Nine cables and hoses hang in a loop inside a machine cabinet and twist as the machine above them turns. This part holds the still end of the loop.

- A cable clamp, 12 mm thick and 88 mm long, must sit with its underside 139 mm above the cabinet's steel floor. Its two M4 screws are 36 mm to either side of the bundle's axis.
- The bundle is 36 mm across. It passes down through the clamp and swings into a loop of 88 mm radius, in the plane of the clamp's length.
- Keep the space below the clamp free to 20 mm from the bundle's axis, across that plane.
- Cables must go in and out with their plugs on.
- Load: about 1 kg of cable, twisting by up to ±145°.
- Needed: 60 a year.

With so little load, stiffness against the twisting and access for the cables decide the shape. An angle in 4 mm S235, laser-cut and bent once, stands on the floor by its 96 mm wide lower edge and is welded there.

The upright leg is behind the bundle. Its inner face is 40 mm from the axis, so the loop swings past freely. The top is 139 mm above the floor and carries the clamp.

A 42 mm wide notch runs in from the free edge and ends in a half circle about the bundle's axis. It leaves 3 mm round the 36 mm bundle. Because it is open at the front, each cable is laid in from the side and no plug has to pass a hole.

The two M4 threads are cut straight into the 4 mm plate, 13 mm clear of the notch, so no nuts have to be held underneath.

CAD program (CadQuery, mm):

```python
"""Loop bracket. The origin is on the bundle's axis, at the underside of the notched leg, 135 above the cabinet's floor."""

import cadquery as cq

BEND_R = 2
CABINET_Z = 95
FLOOR_T = 4
FLOOR_Z = CABINET_Z + FLOOR_T
BORE_RING = 28
BORE_CLAMP_L = 88
LOOP_TOP = 234
LOOP_BRACKET_W = 96
LOOP_BRACKET_YS = (-12, 44)
LOOP_BRACKET_T = 4
LOOP_CLAMP_SCREW_D = 4
BOTH = (-1, 1)

BORE_CLAMP_HOLES = [(i * (BORE_CLAMP_L / 2 - 8), 0) for i in BOTH]

near, far = LOOP_BRACKET_YS
bottom = FLOOR_Z - LOOP_TOP
bend_r = max(BEND_R, LOOP_BRACKET_T)
notch_w = BORE_RING + 14

bracket = (
    cq.Workplane("YZ")
    .polyline([
        (near, LOOP_BRACKET_T),
        (far, LOOP_BRACKET_T),
        (far, bottom),
        (far - LOOP_BRACKET_T, bottom),
        (far - LOOP_BRACKET_T, 0),
        (near, 0),
    ])
    .close()
    .extrude(LOOP_BRACKET_W / 2, both=True)
)

# The bend
bracket = bracket.edges("|X and >Y and >Z").fillet(bend_r + LOOP_BRACKET_T)
bracket = bracket.edges(cq.selectors.NearestToPointSelector((0, far - LOOP_BRACKET_T, 0))).fillet(bend_r)

# The notch, open at the near edge
notch = (
    cq.Workplane("XY")
    .center(0, near)
    .slot2D(2 * abs(near) + notch_w, notch_w, 90)
    .extrude(LOOP_BRACKET_T)
)

# Threads for the loop clamp's screws
threads = (
    cq.Workplane("XY")
    .pushPoints(BORE_CLAMP_HOLES)
    .circle(LOOP_CLAMP_SCREW_D / 2)
    .extrude(LOOP_BRACKET_T)
)

result = bracket.cut(notch).cut(threads)
```
